A pallet loader runs on two rails, each on top of an upright aluminium wall 22 mm thick, 100 mm high and 297 mm long. The wall stands on a steel table 10 mm thick. It needs a foot along its inner side that holds it down and square.

- Neighbours: the table's top and the wall's inner face, which meet at a right angle. Both can be drilled; the wall's outer side is free for screw heads.
- Load: an air cylinder pushes on the wall's front end with 295 N along the rail, 70 mm above the table and 30 mm outside the wall, and reverses with every pallet.
- Room: 23 mm inward from the wall, where a cable mount is stuck to the table.
- The rail must stay parallel to its partner, so the wall must be adjustable on the table before it is tightened.
- 300 a year.

What is needed is a straight bar with two faces at a right angle. I mill 6061 bar to 22 x 22 mm, over the wall's full 297 mm, so the wall is held square along its whole length. It stays 1 mm inside the room given.

Three M6 screws come through the wall into cross threads, 100 mm apart. Two M6 screws go down into the table, 200 mm apart. Each stands midway between or 50 mm beyond the cross threads, so the holes never meet. Their heads are sunk 6.5 mm, and the 6.6 mm clearance holes let the wall be lined up before tightening.

The cylinder's push tips the wall lengthwise with 295 x 70 = 20.7 N m, or about 100 N on a table screw, and twists it with 295 x 63 = 18.6 N m, about as much again. The size therefore comes from room for the crossing M6 holes, not from strength.

The model, in CadQuery:

```python
"""Riser foot."""

import cadquery as cq


def mid(span):
    return (span[0] + span[1]) / 2


def size(span):
    return span[1] - span[0]


def row(count, pitch, centre=0):
    return [centre + (k - (count - 1) / 2) * pitch for k in range(count)]


CLEARANCE = {3: 3.4, 4: 4.5, 5: 5.5, 6: 6.6, 8: 9, 10: 11}
COUNTERBORE = {3: 6.5, 4: 8, 5: 10, 6: 11, 8: 15, 10: 18}
TABLE_Z = (660, 670)
TABLE_TOP = TABLE_Z[1]
RISER_X = (420, 442)
RISER_Y = (-145, 152)
RISER_FOOT_X, RISER_FOOT_Z = (398, RISER_X[0]), (TABLE_TOP, 692)

# A piece drawn from the machine's sizes gets its origin in the middle of its underside; datum is where that lies in the machine.
datum = cq.Vector(mid(RISER_FOOT_X), mid(RISER_Y), RISER_FOOT_Z[0])

result = (
    cq.Workplane("XY", origin=datum)
    .box(size(RISER_FOOT_X), size(RISER_Y), size(RISER_FOOT_Z), centered=(True, True, False))
    .copyWorkplane(cq.Workplane("YZ", origin=(RISER_FOOT_X[1], 0, 0)))
    .pushPoints([(y, mid(RISER_FOOT_Z)) for y in row(3, 100, -13)])
    .hole(6)  # M6
    .copyWorkplane(cq.Workplane("XY", origin=(0, 0, RISER_FOOT_Z[1])))
    .pushPoints([(mid(RISER_FOOT_X), y) for y in (-63, 137)])
    .cboreHole(CLEARANCE[6], COUNTERBORE[6], 6.5)
    .translate(-datum)
)
```
